600 drive wheels a year for a small indoor robot. Measure along the axle from the tyre's middle plane, outward positive.

The wheel is driven by a steel hexagon hub, 8 mm across flats, that reaches from −10.7 to −0.6 and has an M2 thread in its outer end. The screw is M2×5 with a pan head, 4 mm across and 1.6 high; it must not stand out past the tyre's face at +3. A rubber tyre, 60 mm outside, stretches on: its groove is 4 mm wide and 54.8 mm across when free, and its side lips reach in to 52.4 mm.

Inward, the robot's hood has its outer face at −8.5, with an arch of 18.5 mm diameter round the axle. Motor screw heads end at −11.3.

The wheel carries 1.6 N and at most 60 mN m. Pupils should be able to fix toy-brick parts to it: 4.8 mm holes, 8 mm pitch.

Brick holes need a repeatable size, and 600 a year carry a simple two-plate mould, so the wheel is ABS. All features run along the axle, and the tool opens that way.

The rim is 56 mm across and 4 wide, which stretches the tyre by 1.2 mm. Its wall is 1.8 mm, of which the stretched tyre's lips cover about 1.2. The disc is 2.8 mm thick and has twenty holes on a five by five grid, without the corners and the centre. The four next to the centre are partly closed behind by the barrel, so they take a stud but no through pin.

A 16 mm barrel runs inward through the hood's arch and ends at −10, clear of the motor's screws. Its bore leads by a cone into a hexagon socket 5.4 mm deep, which takes the torque, so the screw only has to hold the wheel on. The screw's head sits 1 mm deep in the disc and ends at +2.6, inside the tyre's face.

CAD program (CadQuery, mm):

```python
"""Wheel."""

import math
import cadquery as cq

BRICK_PITCH = 8
BRICK_D = 4.8
TRACK = 87
RIM_D, RIM_W, RIM_WALL, DISC_T = 56, 4, 1.8, 2.8
BARREL_D, BARREL_X = 16, 33.5
SINK_D, SINK_DEPTH = 6.2, 1
BARREL_BORE, SOCKET_DEPTH = 10.8, 5.4  # the bore leads to a hexagon socket for the hub
HUB_AF = 8
HUB_X = 32.8
HUB_L = 10.1
HUB_THREAD = 2
DRAFT = 1
INSIDE_R = 0.6


def tan(degrees):
    return math.tan(math.radians(degrees))


BRICK_HOLES = [(i * BRICK_PITCH, j * BRICK_PITCH) for i in range(-2, 3) for j in range(-2, 3) if 0 < i * i + j * j < 8]

face, web = RIM_W / 2, RIM_W / 2 - DISC_T
hub_end = HUB_X + HUB_L - TRACK / 2
barrel, socket = BARREL_X - TRACK / 2, hub_end - SOCKET_DEPTH
rim, out, lean = RIM_D / 2, BARREL_D / 2, (web - barrel) * tan(DRAFT)

wheel = (
    cq.Workplane("XZ")
    .polyline([(0, face), (rim, face), (rim - RIM_W * tan(DRAFT), -face), (rim - RIM_WALL, -face), (rim - RIM_WALL - 0.1, web),
               (out, web), (out - lean, barrel), (BARREL_BORE / 2 + 0.1, barrel), (BARREL_BORE / 2, socket), (0, socket)])
    .close()
    .revolve(360, (0, 0, 0), (0, 1, 0))
    .edges(cq.selectors.BoxSelector((-1, -1, web - 0.1), (1, 1, web + 0.1)))
    .fillet(INSIDE_R)
)

hexagon = (
    cq.Workplane("XY", origin=(0, 0, socket))
    .polygon(6, (HUB_AF + 0.2) / math.cos(math.radians(30)))
    .extrude(SOCKET_DEPTH, taper=0.5)
)
lead_in = cq.Solid.makeCone(HUB_AF / 2 + 1, HUB_AF / 2, 1, pnt=cq.Vector(0, 0, socket))
wheel = wheel.cut(hexagon).cut(cq.Workplane(obj=lead_in))

brick_hole = cq.Solid.makeCone(BRICK_D / 2, BRICK_D / 2 + 0.05, DISC_T)
wheel = wheel.cut(
    cq.Workplane("XY", origin=(0, 0, web))
    .pushPoints(BRICK_HOLES)
    .eachpoint(lambda loc: brick_hole.moved(loc))
)

sink = cq.Solid.makeCone(SINK_D / 2 - 0.05, SINK_D / 2, SINK_DEPTH, pnt=cq.Vector(0, 0, face - SINK_DEPTH))
screw_hole = cq.Workplane("XY", origin=(0, 0, hub_end)).circle(HUB_THREAD / 2 + 0.1).extrude(face - hub_end)
result = wheel.cut(cq.Workplane(obj=sink)).cut(screw_hole)
```
